A sprung head holds a plastic housing down while clips are pressed in. This part guides the pressing pad.

- It slides in a fixed bronze bush, bore 19 mm and 50 mm long.
- With the head extended, the pad's upper end is 78 mm below the bush. The pad has a 19 mm bore, 20 mm deep, and an M8 screw comes up through it.
- A 24 mm washer with an M8 screw on top rests on the bush and keeps the head from falling out. When extended, nothing else may stand above the bush: washer, screw head and 16 mm of travel use up all 26 mm of room there.
- A coil spring with a 32 mm inside diameter surrounds it.
- Load: 320 N, up to 25 mm off the axis.
- It moves once in each press cycle, lightly oiled.
- Twelve a year.

The length follows from the stack: 50 mm in the bush, 78 mm between bush and pad, and 20 mm in the pad make 148 mm. The top end is then flush with the bush when the head is extended, as the washer needs.

C45 bright bar, faced and tapped M8 at both ends, is then ground to 18.95 mm. That leaves 0.05 mm of play in the bronze. The 50 mm guide is 2.6 times the diameter, which helps against jamming when the pad is loaded at its edge. That edge load bends the rod with 320 × 25 = 8,000 N mm, or about 12 MPa at the threaded end. The ends have 0.8 mm chamfers to enter bush and pad.

The model, in build123d:

```python
"""Press rod."""

import math
from build123d import *

UP = (0, 0, 1)
DOWN = (0, 0, -1)
ON = (Align.CENTER, Align.CENTER, Align.MIN)
UNDER = (Align.CENTER, Align.CENTER, Align.MAX)


def on(way, points):
    """Places at these points, on a face that looks that way."""
    return [Plane(origin=p, z_dir=way).location for p in points]


def sunk(places, depth):
    return [place * Pos(0, 0, -depth) for place in places]


PITCH = {4: 0.7, 5: 0.8, 6: 1, 8: 1.25, 10: 1.5, 12: 1.75, 16: 2}
CORE = {4: 3.3, 5: 4.2, 6: 5, 8: 6.8, 10: 8.5, 12: 10.2, 16: 14}
LEAD_IN = 0.4
REGISTER, REGISTER_PLAY = 2.5, 0.06  # depth of the bored H7 seats that locate rods and flanges; the play comes off the turned end
PRESS_ROD_D, PRESS_ROD_L = 19, 148


def drilled(places, d, depth):
    with Locations(*places):
        Cylinder(d / 2, depth, align=UNDER, mode=Mode.SUBTRACT)


def pointed(places, d, depth):
    """A blind hole that ends in the drill's point."""
    drilled(places, d, depth)
    with Locations(*sunk(places, depth)):
        Cone(0, d / 2, d / 2 / math.tan(math.radians(59)), align=UNDER, mode=Mode.SUBTRACT)


def mouth(places, d, size=LEAD_IN):
    with Locations(*places):
        Cone(d / 2 - size, d / 2 + size, 2 * size, align=UNDER, mode=Mode.SUBTRACT)


def tapped(places, size, depth):
    pointed(places, CORE[size], depth + 2 * PITCH[size])
    drilled(places, size, depth)
    mouth(places, size)


def stepped(*steps, start=0):
    """Round steps (diameter, length), one on the other."""
    for d, length in steps:
        with Locations((0, 0, start)):
            Cylinder(d / 2, length, align=ON)
        start += length


def rims(part, *circles):
    """The round edges (diameter, height) about the axis."""
    return [e for e in part.edges().filter_by(GeomType.CIRCLE) for d, z in circles
            if abs(e.radius - d / 2) < 0.001 and (e.arc_center - Vector(0, 0, z)).length < 0.001]


def registered(rod, d, length, lower=0, upper=0):
    """Bright bar. An end that stands on the floor of a bored seat (lower, upper: its diameter) is turned to fit it."""
    low, high = (seat - REGISTER_PLAY if seat else d for seat in (lower, upper))
    end = REGISTER + 0.5
    stepped((low, end), (d, length - 2 * end), (high, end))
    chamfer(rims(rod, (low, 0)), 0.5 if lower else 0.8)
    chamfer(rims(rod, (high, length)), 0.5 if upper else 0.8)


def top(z):
    return on(UP, [(0, 0, z)])


def bottom(z=0):
    return on(DOWN, [(0, 0, z)])


d = PRESS_ROD_D - 0.05
length = PRESS_ROD_L
lower = 8
upper = 8
seats = ()

with BuildPart() as rod:
    registered(rod, d, length, *seats)
    if lower:
        tapped(bottom(), lower, 2.5 * lower)
    if upper:
        tapped(top(length), upper, 2.5 * upper)

result = rod.part
```
